- Closes the base of a nitrogen gas spring and houses its filling valve. Heights are from the plug's outer face.
- Cylinder bore 15 mm, smooth above 4.4 mm.
- A split ring of 1.5 mm wire, 15 mm mean diameter, lies half sunk in the bore at 2.3 mm. It carries the plug and must not be able to close under load.
- Seals: O-ring 12.5 x 1.5 mm and a 1 mm backup ring on its air side.
- M6 x 1 port: 6 mm free for a screw or nozzle, then the valve, with its face at 6.5 mm and 6.6 mm of thread. The valve's 60° cone starts at 16.1 mm, 5 mm across. Its 4.46 mm nose has an O-ring, 4.9 mm across when fitted, at 18 to 19.5 mm.
- A rod with a 9 mm hollow comes down to 9.2 mm.
- Gas at 630 bar pushes outward with 11.1 kN. Valve torque is 1.2 N m.
- 20,000 a year.

The port needs more depth than the plug's rim can have under the rod, so the plug is 8.7 mm thick at the rim and carries an 8.6 mm boss up to 20.6 mm, inside the rod's hollow.

It is turned from 42CrMo4. A hollow shoulder of 0.9 mm radius bears on the wire at about 45° and presses it into its groove. The 13.4 mm neck below stands 0.05 mm inside the ring and stops it from closing. Between the line where it touches the wire and the seal groove, 1.8 mm of steel carries the 11.1 kN at about 140 MPa in shear.

The seal groove is 12.6 mm across and 3 mm wide, which squeezes the O-ring by 20%. It starts at 4.7 mm, on the smooth bore.

The thread's core is drilled to 5.1 mm, so the valve's O-ring passes the crests unhurt. Beyond the conical seat a 4.5 mm bore squeezes that O-ring. Two 1.5 mm holes in the face take a pin spanner, as the round plug would otherwise turn with the valve.

The part in FreeCAD (millimetres):

```python
"""Base plug."""

import math

import FreeCAD as App
import Part
from FreeCAD import Vector

EDGE = 0.3  # usual chamfer
CARBIDE_POINT = 140
BORE_D = 15
WIRE_D = 1.5
RING_Z = 2.6
RING_R = BORE_D / 2
PLUG_D, PLUG_L = BORE_D - 0.05, 8.7
PLUG_RECESS = 0.3  # the spring stands on the body's rim
PLUG_NECK_D = BORE_D - WIRE_D - 0.1  # keeps the lock ring from closing
PLUG_COVE = 0.9  # bears on the wire at about 45 degrees, and so presses it into its groove
PLUG_COVE_R = PLUG_NECK_D / 2 + PLUG_COVE
PLUG_COVE_Z = RING_Z - PLUG_RECESS - math.sqrt((PLUG_COVE - WIRE_D / 2) ** 2 - (PLUG_COVE_R - RING_R) ** 2)
PLUG_GROOVE_Z, PLUG_GROOVE_W, PLUG_GROOVE_D = 4.7, 3, 12.6
PIN_HOLES, PIN_HOLE_D, PIN_HOLE_L, PIN_CIRCLE = 2, 1.5, 2, 10  # a pin spanner holds the plug while valve or nozzle is turned
PORT_D, PORT_PITCH = 6, 1  # ISO metric M6 x 1 for a mounting screw, filling nozzle or hose fitting
PORT_CORE_D = 5.1  # the valve's O-ring passes clear of the thread's crests
PORT_FREE, PORT_SINK_D = 6.5, 6.4
VALVE_THREAD_L = 6.6
PORT_THREAD_L = PORT_FREE + VALVE_THREAD_L + 1.5 * PORT_PITCH
PORT_CORE_L = PORT_THREAD_L + 1.5 * PORT_PITCH
BOSS_D, BOSS_TIP_D, BOSS_TOP, BOSS_ROOT = 8.6, 6.5, PORT_CORE_L + 4.5, 0.5
VALVE_BORE_D, VALVE_CONE = 4.5, 60
COLLAR_D = 5


def cone_length(d, angle):
    """Length of a drill's point or a countersink."""
    return d / 2 / math.tan(math.radians(angle / 2))


def drilled(d, length, angle):
    """Blind hole that ends in the drill's point."""
    point = Part.makeCone(d / 2, 0, cone_length(d, angle), Vector(0, 0, length))
    return Part.makeCylinder(d / 2, length).fuse(point)


def line(*places):
    """Line through these (radius, height) places of the half section."""
    return Part.makePolygon([Vector(x, 0, z) for x, z in places])


def arc(*places):
    """Arc through three (radius, height) places of the half section."""
    return Part.Arc(*[Vector(x, 0, z) for x, z in places]).toShape()


r, neck, boss = PLUG_D / 2, PLUG_NECK_D / 2, BOSS_D / 2
groove, groove_top = PLUG_GROOVE_D / 2, PLUG_GROOVE_Z + PLUG_GROOVE_W
cove_top = PLUG_COVE_Z + math.sqrt(PLUG_COVE ** 2 - (PLUG_COVE_R - r) ** 2)
cove_mid = PLUG_COVE * math.sqrt(0.5)
root_mid = BOSS_ROOT * (1 - math.sqrt(0.5))

half = Part.Wire([
    line((0, 0), (neck - EDGE, 0), (neck, EDGE), (neck, PLUG_COVE_Z)),
    arc((neck, PLUG_COVE_Z), (PLUG_COVE_R - cove_mid, PLUG_COVE_Z + cove_mid), (r, cove_top)),
    line((r, cove_top), (r, PLUG_GROOVE_Z), (groove, PLUG_GROOVE_Z), (groove, groove_top), (r, groove_top),
         (r, PLUG_L - EDGE), (r - EDGE, PLUG_L), (boss + BOSS_ROOT, PLUG_L)),
    arc((boss + BOSS_ROOT, PLUG_L), (boss + root_mid, PLUG_L + root_mid), (boss, PLUG_L + BOSS_ROOT)),
    line((boss, PLUG_L + BOSS_ROOT), (boss, PORT_THREAD_L), (BOSS_TIP_D / 2, BOSS_TOP), (0, BOSS_TOP), (0, 0)),
])
plug = Part.Face(half).revolve(Vector(0, 0, 0), Vector(0, 0, 1), 360)

plug = plug.cut(drilled(PORT_CORE_D, PORT_CORE_L, CARBIDE_POINT))
plug = plug.cut(drilled(COLLAR_D, PORT_CORE_L, VALVE_CONE))
plug = plug.cut(Part.makeCylinder(VALVE_BORE_D / 2, BOSS_TOP))
plug = plug.cut(Part.makeCylinder(PORT_D / 2, PORT_THREAD_L))
plug = plug.cut(Part.makeCone(PORT_SINK_D / 2, 0, cone_length(PORT_SINK_D, 90)))

pin_hole = Part.makeCylinder(PIN_HOLE_D / 2, PIN_HOLE_L, Vector(PIN_CIRCLE / 2, 0, 0))
for i in range(PIN_HOLES):
    plug = plug.cut(pin_hole.rotated(Vector(0, 0, 0), Vector(0, 0, 1), i * 360 / PIN_HOLES))

result = plug
Part.show(result)
```
